A robot follows a white line with an infrared sensor strip beneath its floor. This part holds the strip and shades it from daylight.

- It hangs from two posts with M4 threads in their ends, 110 mm apart across the robot, 40 mm above the ground.
- Sensor board: 18 × 96 × 1.6 mm, lenses 2 mm deep on its underside. Two holes for 2.9 mm screws lie diagonally, 6 mm and 18 mm from its centre along the two sides.
- The lenses must sit about 12 mm above the ground.
- Three thin cables leave the top of the board at its middle and go straight up.
- A soft foam apron is glued round the lower rim.
- Rigid parts must clear 10 mm sills.
- Castors swing to within 80 mm of the centre line on each side.
- Wet floor, splashes. Five needed yearly.

Nylon powder printing suits a box with a block inside it at five a year, and PA12 does not mind water. It must be black with carbon all through: natural PA12 is white and lets infrared from daylight through the walls, and so do many black dyes.

The heights fix the section. The board's seat lies 24 mm below the post ends. Taking off 3.6 mm for board and lenses leaves them 12.4 mm above the ground. The walls run on to 28 mm, so the rim surrounds the lenses and still passes a 10 mm sill with 2 mm to spare.

Outside it is 26 by 130 mm with 3 mm walls. The 20 mm inner width gives the board 1 mm on each side, and the ends stay 15 mm clear of the castors' sweep. The M4 screws go up through the 3 mm roof.

A solid block, 48 mm long, fills the middle down to the seat. It takes the two board screws in 2.3 mm pilot holes, 10 mm deep, where they cut their own thread. A 14 mm hole through it lets the cables out.

The part in build123d (millimetres):

```python
"""Sensor hood."""

from functools import cache
from build123d import *

X, Y, Z = Vector(1, 0, 0), Vector(0, 1, 0), Vector(0, 0, 1)
UP = (Align.CENTER, Align.CENTER, Align.MIN)
CUT = Mode.SUBTRACT
CLEAR = {2.5: 2.9, 3: 3.4, 4: 4.5, 5: 5.5, 6: 6.6}
PILOT = 2.3  # for 2.9 thread-forming screws in nylon
SENSOR_POST_Y = 55
HOOD = (26, 130, 28)
HOOD_WALL = 3
STRIP_SEAT = 4
STRIP_SCREW_Y = 18


def at(frame, point=(0, 0, 0), z=Z, x=None):
    """A place in a frame, with its own z and x axes."""
    return frame * Plane(Vector(point), x_dir=x or (Y if abs(z.X) > 0.9 else X - z * z.X), z_dir=z).location


def block(xs, ys, zs, mode=Mode.ADD):
    with Locations((sum(xs) / 2, sum(ys) / 2, sum(zs) / 2)):
        Box(abs(xs[1] - xs[0]), abs(ys[1] - ys[0]), abs(zs[1] - zs[0]), mode=mode)


def bosses(points, d, length, way=Z, mode=Mode.ADD):
    with Locations(*[at(Pos(), p, way) for p in points]):
        Cylinder(d / 2, length, align=UP, mode=mode)


def holes(points, d, depth, way=Z):
    bosses(points, d, depth, way, CUT)


@cache
def make_sensor_hood():  # holds the line sensor's lenses 12 above the floor
    l, w, h = HOOD
    with BuildPart() as hood:
        with BuildSketch():
            RectangleRounded(l, w, 4)
        extrude(amount=-h)
        block((-l / 2 + HOOD_WALL, l / 2 - HOOD_WALL), (-w / 2 + HOOD_WALL, w / 2 - HOOD_WALL), (-h, -HOOD_WALL), CUT)
        block((-l / 2, l / 2), (-STRIP_SCREW_Y - 6, STRIP_SCREW_Y + 6), (STRIP_SEAT - h, 0))
        holes([(0, 0, 0)], 14, h, -Z)
        holes([(0, y * SENSOR_POST_Y, 0) for y in (-1, 1)], CLEAR[4], HOOD_WALL, -Z)
        holes([(x * 6, x * STRIP_SCREW_Y, STRIP_SEAT - h) for x in (-1, 1)], PILOT, 10)
    return hood.part


result = make_sensor_hood()
```
